We need 200,000 a year of the fixed jaw of an outdoor cable clamp, which holds the nut, guides the moving jaw and keeps cables of up to 15.5 mm, centred 16 mm each side, off an M8 bolt. From the bolt's axis at the mouth: two blades, 2.5 × 40.8, stand at ±10.75 along the cables with backs 9.8 to 11.2 deep near the middle, each in a soft rib needing a 1.4 gap 8.3 deep; a steel ring, 20.5 across below and 13.6 on top, lies from 13.8 to 17.2 deep under a 13 mm hexagon nut 6.8 high, which pulls with 11.9 kN and turns with up to 19 N·m. The moving jaw rocks 14° and closes to 8 mm; it has two cheeks 16 long, 13.8 over their outsides and 8.4 apart, joined by an 11.2 mm collar round the bolt, a pocket between them 13.6 deep, and a 10.6 mm spring pressing on the ring, while a cap's strap ends in a 2.8 mm square stud with barbs 4 wide. As the jaws shut, three soft ramps on the moving jaw, 3 mm thick and centred 5.2 mm from the bolt along the cables, all to the same side, enter this one: one on each side of the bolt by 2.5 mm, 8.3 to 10.6 mm across from it, and one at the strap's end by 4 mm, 22 to 26 mm across.

The nut must not turn, so it is pressed into a hexagonal socket 19 mm across its outer flats, which leaves walls of about 3 mm. The socket is 12.9 mm across its inner flats, but an ISO 4032 nut may measure anything from 12.73 to 13 mm. Between plain flats the smallest still cannot turn, yet it sits 0.17 mm loose and can drop out before the bolt holds it, so each inner flat has a crush rib, 0.2 mm high at the socket's floor and tapering away toward its mouth to lead the nut in. At the floor the ribs leave 12.5 mm, 0.23 mm less than the smallest nut and 0.5 mm less than the largest. The steel ring is moulded in below it, with at least 3.7 mm of plastic between ring and blades.

Round the bolt stands a fork, 15.6 × 7.8 mm and 21 tall. Its half-length, 7.8 at the tip and 8 at the root, stays clear of the largest cable, whose edge comes to 8.25. It is bored 12 mm for the spring and the other jaw's collar, and enters the other jaw by 13 mm of the 13.6 available. With 16 mm cheeks it keeps the jaws in line until they are about 36 mm apart. Wells 8.6 deep beside it take the cheeks' last 8 mm.

PA6-GF30 V0, injection moulded along the bolt, gives all this in one piece. An ear at the end has a 3 mm square hole with a wider room behind it, where the stud's barbs catch.

The part in CadQuery (millimetres):

```python
"""Lower body."""

import math

import cadquery as cq

DRAFT = 0.7
LENGTH = 31  # along the cables
CHANNEL = 16  # bolt to cable: HD 626, 7 to 15.5 over the insulation
ROW = 10.75  # bolt to blade
GAP_SHUT = 8
MAIN_END = 25
LOWER_ARCH = [(-24.8, 12), (0, 20), (19.5, 15.2)]
LOWER_FLOOR = [(-MAIN_END, 12.4), (0, 16), (MAIN_END, 12.4)]
EDGE_R, SHOULDER_R, RIM, LIP_R = 1.6, 2, 3, 1
GROOVE_R, GROOVE_DEPTH = 8.6, 3.2
NOTCH_W, NOTCH_PITCH, NOTCH_DROP, NOTCH_SLOPE = 4.6, 7.2, 3.6, 0.8
LABEL_X, LABEL_SIZE, LABEL_DEPTH = 14.8, (6.6, 22.5), 0.4
SOCKET_AF, SOCKET_Z, SOCKET_DRAFT, NUT_Z = 19, 24.5, 2, 17.2
EAR_W, EAR_TIP, EAR_ROOT, EAR_H = 7, 27.5, 33.5, 12
EAR_CORE_X, EAR_CORE_D, EAR_CORE_DEPTH = 24.7, 3, 9
FORK_L, FORK_W, FORK_H, FORK_BORE, GUIDE_PLAY = 15.6, 7.8, 21, 12, 0.4
CHEEK_W = 13.8
CHEEK_H = 16
WELL_L = 17.2
WELL_DEPTH = CHEEK_H - GAP_SHUT + 0.6
TRENCH_GAP, TRENCH_DEPTH, TRENCH_TAPER = 1.4, 8.3, 5  # round each blade
GRIP, LEAD_IN = 0.1, 0.5  # of the press fits on blades and nut
CRUSH_H, CRUSH_L, CRUSH_TAPER = 0.2, 5.5, 3  # ribs that hold the smallest nut, 12.73 across flats
CORE_Y = 4
CORE_W = 5.2
LOWER_CORES = [(-22, -17.5, 8), (-15.5, -10.5, 11), (10.5, 14.5, 11), (16.5, 19.5, 8)]
RAMP_ROOMS = [(-14, -8.2, 3.5), (8.2, 14, 3.5), (19, 27, 5.5)]  # for the other jaw's ramps
BLADE_T, BLADE_H, STEM = 2.5, 11.2, 8.8
BLADE_L = 2 * CHANNEL + STEM
BLADE_BACK = [(4, 9.8), (10, BLADE_H), (18, 9), (BLADE_L / 2, 6)]  # dished, to leave a thick wall under the nut's seat
RAMP_Y = 5.2
RAMP_W = 3
HEX_AF = 13
WASHER_BORE = 8.4
NUT_SEAT_D, NUT_SEAT_TOP_D, NUT_SEAT_T, NUT_SEAT_RIM = 20.5, 13.6, 3.4, 0.7
NUT_SEAT_Z = NUT_Z - NUT_SEAT_T
SPRING_BORE = 11
STUD_X = 29.8
STUD_W = 2.8
STUD_L = 3
STUD_PLAY = 0.2
BARB_W = 4
HEX_CORNER = 1 / math.cos(math.radians(30))  # across corners, per unit across flats


def mirrored(half):
    return [(-x, *rest) for x, *rest in half] + half[::-1]


def spread(height, draft):
    """How far a drafted wall moves out over this height."""
    return height * math.tan(math.radians(draft))


def level(z, x=0):
    return cq.Workplane("XY", origin=(x, 0, z))


def rounded(length, width, radius, points=((0, 0),)):
    """Rounded rectangles centred on these points."""
    return cq.Sketch().push(list(points)).rect(length, width).reset().vertices().fillet(radius)


def circle_of(arch):
    """Centre and radius of the circle through an arch's points."""
    edge = cq.Edge.makeThreePointArc(*[cq.Vector(x, 0, z) for x, z in arch])
    return edge.arcCenter(), edge.radius()


def under(arch):
    """The drum whose top is this arch."""
    centre, radius = circle_of(arch)
    return (
        cq.Workplane("XZ", origin=(0, LENGTH, 0))
        .moveTo(centre.x, centre.z)
        .circle(radius)
        .extrude(2 * LENGTH)
    )


def grooves():
    """The two cable recesses of a jaw's mouth."""
    z = GROOVE_DEPTH - GROOVE_R
    return (
        cq.Workplane("XZ", origin=(0, LENGTH, 0))
        .pushPoints([(-CHANNEL, z), (CHANNEL, z)])
        .circle(GROOVE_R)
        .extrude(2 * LENGTH)
    )


def blade_slots():
    """Slots that grip both blades of a jaw, whose backs bear on the floors."""
    out = 2 * spread(BLADE_H, 0.5)
    slots = (
        level(0)
        .pushPoints([(0, -ROW), (0, ROW)])
        .rect(2 * MAIN_END + out, BLADE_T - GRIP + out)
        .extrude(BLADE_H, taper=0.5)
    )
    return (
        cq.Workplane("XZ", origin=(0, LENGTH / 2, 0))
        .polyline(mirrored(BLADE_BACK + [(BLADE_L / 2, 0)]))
        .close()
        .extrude(LENGTH)
        .intersect(slots)
    )


def round_blades(wall, height):
    """A wedge round each blade: a body's trench."""
    reach = BLADE_L / 2 - 1 + height
    gable = (  # the ends slope, to leave a wall under the body's shoulders
        cq.Workplane("XZ", origin=(0, LENGTH / 2, 0))
        .polyline([(-reach, 0), (reach, 0), (0, reach)])
        .close()
        .extrude(LENGTH)
    )
    outline = rounded(BLADE_L + 2 * wall, BLADE_T + 2 * wall, wall, [(0, -ROW), (0, ROW)])
    return level(0).placeSketch(outline).extrude(height, taper=TRENCH_TAPER).intersect(gable)


def hex_socket(depth):
    """From its floor up: the room that grips an ISO 272 hexagon of 13 across flats."""
    sections = [
        level(NUT_Z + z).polygon(6, width * HEX_CORNER).val()
        for z, width in (
            (0, HEX_AF - GRIP),
            (3, HEX_AF - GRIP),
            (depth - LEAD_IN, HEX_AF + GRIP),
            (depth, HEX_AF + 2 * LEAD_IN),
        )
    ]
    ribs = (  # one on each flat, highest at the floor; they run out into the wall below the lead-in
        level(NUT_Z)
        .polarArray((HEX_AF - GRIP) / 2 + CRUSH_H, 30, 360, 6)
        .circle(2 * CRUSH_H)
        .extrude(CRUSH_L, taper=CRUSH_TAPER)
    )
    return cq.Workplane(obj=cq.Solid.makeLoft(sections, True)).cut(ribs)


def trough(arch, floor):
    """The hollow between a body's two round-lipped rims."""
    centre, r = circle_of(arch)
    y = LENGTH / 2 - RIM
    return (
        cq.Workplane("XY", origin=centre.toTuple())
        .moveTo(r + 0.05, y + LIP_R)
        .sagittaArc((r - LIP_R, y), -LIP_R / 4)
        .lineTo(r - 6, y - 0.3)
        .lineTo(r - 6, 0)
        .lineTo(r + 1, 0)
        .lineTo(r + 1, y + LIP_R)
        .close()
        .revolve(360, (0, 0, 0), (0, 1, 0))
        .mirror("XZ", union=True)
        .cut(under(floor))
    )


def coring(body, pockets, rows, width, draft=1):
    for x0, x1, depth in pockets:
        out = spread(depth, draft)
        mouth = rounded(x1 - x0 + 2 * out, width + 2 * out, 0.8 + out, [((x0 + x1) / 2, y) for y in rows])
        body = body.cut(level(0).placeSketch(mouth).extrude(depth, taper=draft))
    return body


def beam():
    """An arched beam with rims, notched shoulder, recesses, slots and coring."""
    start, top, end = LOWER_ARCH
    body = (
        cq.Workplane("XZ", origin=(0, LENGTH / 2, 0))
        .moveTo(*start)
        .threePointArc(top, end)
        .lineTo(MAIN_END, 0)
        .lineTo(-MAIN_END, 0)
        .close()
        .extrude(LENGTH)
        .edges("|Y and (not <Z)")
        .fillet(SHOULDER_R)
    )
    body = body.intersect(level(0).rect(4 * MAIN_END, LENGTH).extrude(SOCKET_Z, taper=DRAFT))
    body = body.faces("<Y or >Y").edges("not <Z").fillet(EDGE_R)
    body = body.cut(trough(LOWER_ARCH, LOWER_FLOOR))

    x, z = start
    height = NOTCH_DROP + 1
    out = 2 * spread(height, 3)
    notches = (
        cq.Workplane(cq.Plane(origin=(x, 0, z - NOTCH_DROP), xDir=(0, 1, 0), normal=(-NOTCH_SLOPE, 0, 1)))
        .workplane(offset=height)
        .pushPoints([(-NOTCH_PITCH, 0), (0, 0), (NOTCH_PITCH, 0)])
        .rect(NOTCH_W + out, MAIN_END + out)
        .extrude(-height, taper=3)
    )
    body = body.cut(notches).cut(grooves())
    body = body.cut(blade_slots()).cut(round_blades(TRENCH_GAP, TRENCH_DEPTH))
    body = coring(body, LOWER_CORES, (-CORE_Y, CORE_Y), CORE_W)
    return coring(body, RAMP_ROOMS, [-RAMP_Y], RAMP_W + GUIDE_PLAY, draft=3)


def lower_moulding():
    """The lower body as its mould shapes it, before the nut's seat takes its room."""
    # sunk fields for the ratings
    labels = (
        level(0)
        .placeSketch(rounded(*LABEL_SIZE, 1.5, [(-LABEL_X, 0), (LABEL_X, 0)]))
        .extrude(SOCKET_Z)
        .cut(under([(x, z - LABEL_DEPTH) for x, z in LOWER_FLOOR]))
    )

    height = SOCKET_Z - NUT_SEAT_Z
    out = spread(height, SOCKET_DRAFT)
    socket = (
        cq.Sketch()
        .regularPolygon((SOCKET_AF / 2 + out) * HEX_CORNER, 6, angle=30)
        .vertices()
        .fillet(1 + out)
    )
    body = beam().union(level(NUT_SEAT_Z).placeSketch(socket).extrude(height, taper=SOCKET_DRAFT))
    body = body.edges(cq.selectors.BoxSelector((-12, -11, NUT_SEAT_Z), (12, 11, NUT_Z))).fillet(1)
    body = body.cut(labels)
    body = body.cut(hex_socket(SOCKET_Z - NUT_Z))  # ISO 4032 M8 nut

    # ear for the strap
    root, tip = [
        rounded(x1 - x0, width, 0.6, [((x0 + x1) / 2, 0)])
        for x0, x1, width in ((MAIN_END - 2, EAR_ROOT, EAR_W), (MAIN_END - 6, EAR_TIP, EAR_W - 0.4))
    ]
    body = body.union(level(0).placeSketch(root, tip.moved(cq.Location((0, 0, EAR_H)))).loft())
    body = body.cut(level(0, EAR_CORE_X).circle(EAR_CORE_D / 2).extrude(EAR_CORE_DEPTH, taper=1))
    # the strap's stud snaps through here
    body = body.cut(level(0, STUD_X).rect(STUD_W + STUD_PLAY, STUD_W + STUD_PLAY).extrude(STUD_L))
    out = 2 * spread(EAR_H, DRAFT)
    body = body.cut(
        level(STUD_L + EAR_H, STUD_X + BARB_W / 2)
        .rect(2 * BARB_W + STUD_PLAY + out, STUD_W + 3 * STUD_PLAY + out)
        .extrude(-EAR_H, taper=DRAFT)
    )

    # wells for the upper jaw's cheeks
    out = spread(WELL_DEPTH, 0.5)
    inner, outer = (FORK_W + 0.6) / 2, (CHEEK_W + GUIDE_PLAY) / 2
    y = (inner + outer) / 2
    wells = (
        cq.Sketch()
        .push([(0, -y), (0, y)])
        .rect(WELL_L + 2 * out, outer - inner + 2 * out)
        .reset()
        .vertices("<Y or >Y")
        .fillet(0.5 + out)
    )
    body = body.cut(level(0).placeSketch(wells).extrude(WELL_DEPTH, taper=0.5))

    # a fork guides the upper jaw and keeps the cables off the bolt
    out = 2 * spread(FORK_H, 0.5)
    fork = level(0).rect(FORK_L + out, FORK_W + out).extrude(-FORK_H, taper=0.5).edges("<Z").chamfer(0.8)
    body = body.union(fork)
    for z, diameter in ((WELL_DEPTH, FORK_BORE), (NUT_SEAT_Z, SPRING_BORE)):
        height = z + FORK_H
        body = body.cut(level(-FORK_H).circle(diameter / 2 + spread(height, 0.5)).extrude(height, taper=0.5))
    # the seat's bore and top stay bare
    return body.cut(level(NUT_SEAT_Z).circle(HEX_AF / 2 - GRIP).extrude(NUT_SEAT_T))


def make_nut_seat():
    """Spreads the nut's load out to the blades."""
    section = (
        cq.Sketch()
        .polygon(
            [
                (WASHER_BORE / 2, 0),
                (NUT_SEAT_D / 2, 0),
                (NUT_SEAT_D / 2, NUT_SEAT_RIM),
                (NUT_SEAT_TOP_D / 2, NUT_SEAT_T),
                (WASHER_BORE / 2, NUT_SEAT_T),
                (WASHER_BORE / 2, 0),
            ]
        )
        .vertices(">X")
        .fillet(0.2)
    )
    return (
        cq.Workplane("XZ", origin=(0, 0, NUT_SEAT_Z))
        .placeSketch(section)
        .revolve(360, (0, 0, 0), (0, 1, 0))
    )


result = lower_moulding().cut(make_nut_seat())
```
